Upright tail fin of a light model airplane, with a rudder hinged behind it. Datum: rudder axis at the tailplane's top face; y aft, z up.

- Side area at least 2,900 mm², as light as possible.
- Glued into a foot: plate top at z 1.2, from y −37 to −5; two ribs 4.0 mm apart, 3.5 high, from y −36 to −6.
- The tailplane's front edge is at y −42.5. Ahead of it the boom's top is at about z −4.
- The rudder is 4 mm thick, reaches z 94, swings ±25° and hangs on tape over both faces.
- A steering collar 6.2 mm in diameter turns on the axis up to z 10.5.
- Side load with the rudder: 0.35 N at z 45.
- Yearly need: 20,000.

Bead foam at 40 g/l is light and takes knocks. A flat fin, 4 mm thick, slides between the ribs and parts in its middle plane in a simple mould.

It stands 94 mm high, like the rudder. Its chord falls from 47 mm near the foot to 18 mm at the top, and a toe runs forward to about y −73. Together they give some 3,400 mm². The toe steps down ahead of the tailplane and nearly closes the gap to the boom.

The lower rear corner is cut away to z 11.5 and 5 mm forward, which clears the turning collar. Just above that cut, the side load gives 0.35 × 33 mm / 115 mm³ = 0.1 MPa. The stress is highest at the tops of the ribs, z 4.7, where only their 30 mm length holds the fin: 0.35 × 40 mm / 80 mm³ = 0.18 MPa. This foam tears at about 0.5 MPa but begins to crush near 0.2 MPa, so the fin holds, with little to spare.

The hinge edge is bevelled 0.8 mm on each side, so the rudder can swing without touching. The leading edge is rounded.

CAD program (CadQuery, mm):

```python
"""Fin. About the rudder's axis, on the tailplane's top face."""

import cadquery as cq
from cadquery.selectors import NearestToPointSelector

WALL = 1.2
TAIL_Y = 467.5
TAIL_Z = 36
TAIL_T = 4
HINGE_GAP = 0.4
TAIL_TOP = TAIL_Z + TAIL_T
PIVOT_Y = 510
FIN_H = 94
FIN_ROOT = 47
FIN_TIP = 18
FIN_TOE = 74
RUDDER_BEVEL = 0.8
SEAT_REAR = 505
POST_TOP = 50.5


def both_sides(points):
    return [*points, *[(-x, y) for x, y in points[::-1]]]


def rudder_bevel(way):
    """The hinge edge in plan, as (x, y): way is -1 for the fin, 1 for the rudder."""
    return [(0.3, way * HINGE_GAP / 2), (TAIL_T / 2, way * (HINGE_GAP / 2 + RUDDER_BEVEL))]


POST_ROOM = POST_TOP - TAIL_TOP + 1  # fin and rudder are cut away to this height round the post

step, keel = TAIL_Y - PIVOT_Y - 0.5, 0.3 - TAIL_T
fin = (
    cq.Workplane("YZ")
    .workplane(offset=-TAIL_T / 2)
    .polyline([
        (step, keel), (step, WALL), (SEAT_REAR - PIVOT_Y, WALL), (SEAT_REAR - PIVOT_Y, POST_ROOM), (0, POST_ROOM),
        (0, FIN_H), (-FIN_TIP, FIN_H), (-FIN_ROOT, 12), (-FIN_TOE - 5, keel),
    ])
    .close()
    .extrude(TAIL_T)
    .edges(NearestToPointSelector((0, -FIN_TIP, FIN_H))).fillet(14)
    .edges(NearestToPointSelector((0, -FIN_ROOT, 12))).fillet(40)
    .edges(NearestToPointSelector((0, -FIN_TOE - 5, keel))).fillet(1.9)
)
fin = (
    fin.faces("|X").edges()
    .filter(lambda e: e.Center().z > FIN_H - 1 or e.Center().y < step - 1 or (e.Center().z > POST_ROOM + 1 and e.Center().y < -1))
    .fillet(1.5)
)
plan = (
    cq.Workplane("XY")
    .workplane(offset=-TAIL_T)
    .polyline(both_sides([*rudder_bevel(-1), (TAIL_T, rudder_bevel(-1)[1][1]), (TAIL_T, -2 * FIN_TOE)]))
    .close()
    .extrude(FIN_H + 2 * TAIL_T)
)

result = fin.intersect(plan)
```
